Behind each end hatch of a robot's plastic body, this part gives the hatch a firm seat and ties the body to the chassis. The datum is the hatch's centre on the body's outer surface, which leans 8.3 degrees.

The seat lies 5 mm behind that surface. The body's opening is 332 × 290 mm, the hatch 330 × 288. Its twelve screws enter standoffs with 5.4 mm shanks at (±117, 138), (0, 138), (±117, -132), (0, -132) and (±158, -89, 5 and 99). A battery 266 mm wide over its ears slides out, its underside 121 mm below centre, and may rest 125 N on the edge.

The foot stands upright, 18 mm farther out than the datum, with M4 nuts of 5.4 mm shank at ±90, 183 mm down. Chassis walls stand at ±145 from 162 mm down. The body is 352 mm wide inside. Make 300 a year.

A seat for a seal has to be flat and take threads, which the plastic body can't offer. I cut the frame from 3 mm 5052 aluminium, with a single 8.3 degree bend where the leaning seat becomes the upright foot.

The doorway is 298 × 252 mm, set 3 mm above centre. That gives the battery's ears 16 mm each side and puts the sill 2 mm under its base. A battery resting there loads the sheet edgewise, down into the foot. Around the doorway 15 to 21 mm remains under the hatch for gasket and standoffs.

The frame is 346 mm wide, so it laps the body's opening by 7 mm a side for bonding. Below 155 mm the corners are cut away, leaving a foot 210 mm wide that passes between the chassis walls. All holes are 5.4 mm, for clinched standoffs and nuts, so each hatch screw has a metal thread.

The part in build123d (millimetres):

```python
"""Hatch frame. Bonded behind the front or rear opening; its foot is screwed to the chassis.
Drawn in its place at the robot's front: the origin is on the ground under the robot's middle, y runs forward and z up.
The hatch's centre on the body's outer surface lies at (0, 307.7, 320)."""

import math
from build123d import *

CLINCH = {3: (4.2, 6.3, 1.5), 4: (5.4, 7.9, 2), 5: (6.4, 8.7, 2), 6: (8.7, 11, 4)}  # shank, body, height
STOP_D = 5.4
SIDES = (-1, 1)
SKIRT_Z = 160
END_Y = 331
LEAN = 8.3
BAND_T = 4
SLOPE = math.tan(math.radians(LEAN))
HATCH_Z = 320
HATCH_SCREWS = [*((x, v) for x in (-117, 0, 117) for v in (138, -132)), *((s * 158, v) for s in SIDES for v in (-89, 5, 99))]
DOORWAY = (298, 252, 30)
FRAME_T, FRAME_W, FRAME_TOP, FRAME_FOOT, FRAME_SCREWS = 3, 346, 466, 128, [(-90, 137), (90, 137)]
TAPE_T = 1
TAPE_V = (-155, 148)
FRAME_DEEP = BAND_T + TAPE_T
TUB_T = 3
BODY_PLAY = 2


def path(corners, close=False):
    """Lines through corners (x, y), rounded where a corner has a radius as its third number."""
    points, ends = [Vector(*c[:2]) for c in corners], []
    for k, (corner, p) in enumerate(zip(corners, points)):
        if len(corner) < 3 or not corner[2]:
            ends.append((p, None, p))
            continue
        a, b = (points[k - 1] - p).normalized(), (points[(k + 1) % len(points)] - p).normalized()
        half = math.acos(a.dot(b)) / 2
        leg = corner[2] / math.tan(half)
        ends.append((p + a * leg, p + (a + b).normalized() * corner[2] * (1 / math.sin(half) - 1), p + b * leg))
    edges = []
    for k, (start, mid, end) in enumerate(ends):
        if mid is not None:
            edges.append(Edge.make_three_point_arc(start, mid, end))
        onward = ends[(k + 1) % len(ends)][0]
        if (close or k + 1 < len(ends)) and (onward - end).length > 1e-6:
            edges.append(Edge.make_line(end, onward))
    return Wire(edges)


def area_of(corners):
    return sum(a[0] * b[1] - a[1] * b[0] for a, b in zip(corners, [*corners[1:], corners[0]])) / 2


def outline(corners):
    """The face inside a closed path."""
    return Face(path(corners if area_of(corners) > 0 else corners[::-1], close=True))


def beside(corners, gap, close=False):
    """The corners of the path that runs gap to the left of this one."""
    out, count = [], len(corners)
    for k, corner in enumerate(corners):
        p = Vector(*corner[:2])
        a, b = (p - Vector(*corners[k - 1][:2])).normalized(), (Vector(*corners[(k + 1) % count][:2]) - p).normalized()
        a, b = (a if close or k else b), (b if close or k + 1 < count else a)
        q = p + Vector(-a.Y - b.Y, a.X + b.X) * (gap / (1 + a.dot(b)))
        radius = max(corner[2] - gap * math.copysign(1, a.cross(b).Z), 0) if len(corner) > 2 and corner[2] else 0
        out.append((q.X, q.Y, radius))
    return out


def strip(corners, thickness):
    """The section of bent sheet: one face runs through the corners, and the sheet lies to its left."""
    return outline([*corners, *beside(corners, thickness)[::-1]])


def drill(plane, points, diameter, depth, sink=0, point=False):
    """Holes into the piece being built, from the plane downward; sink: a 90 degree countersink; point: the drill's cone."""
    r = diameter / 2
    mouth = [(sink / 2, 0), (r, r - sink / 2)] if sink else [(r, 0)]
    tool = Solid.revolve(Plane.XZ * outline([(0, 0), *mouth, (r, -depth), (0, -depth - 0.364 * r * point)]), 360, Axis.Z)
    add([tool.moved(plane.location * Pos(*p)) for p in points], mode=Mode.SUBTRACT)


def hatch_plane(end):
    """The outer face of the body's front (1) or rear (-1), at the middle of the hatch."""
    return Plane((0, end * (END_Y - (HATCH_Z - SKIRT_Z) * SLOPE), HATCH_Z), (-end, 0, 0), (0, end, SLOPE))


def behind_end(z, depth):
    """The y that lies so deep behind the body's leaning front."""
    return END_Y - (z - SKIRT_Z) * SLOPE - depth * math.hypot(1, SLOPE)


inner = lambda z: behind_end(z, FRAME_DEEP)
knee = SKIRT_Z - (END_Y - TUB_T - BODY_PLAY - inner(SKIRT_Z)) / SLOPE
face = hatch_plane(1).offset(-FRAME_DEEP)
with BuildPart() as part:
    extrude(Plane.YZ * strip([(inner(knee), FRAME_FOOT), (inner(knee), knee, 2 * FRAME_T + 1), (inner(FRAME_TOP), FRAME_TOP)], FRAME_T), FRAME_W / 2, both=True)
    with BuildSketch(face.offset(10)):
        with Locations((0, 3)):
            RectangleRounded(*DOORWAY)
        with Locations(*[(s * 160, TAPE_V[0] - 35) for s in SIDES]):
            RectangleRounded(110, 70, 4)
    extrude(amount=-25, mode=Mode.SUBTRACT)
    drill(face, HATCH_SCREWS, STOP_D, FRAME_T)
    drill(Plane.XZ.offset(TUB_T + BODY_PLAY + FRAME_T - END_Y), FRAME_SCREWS, CLINCH[4][0], FRAME_T)

result = part.part
```
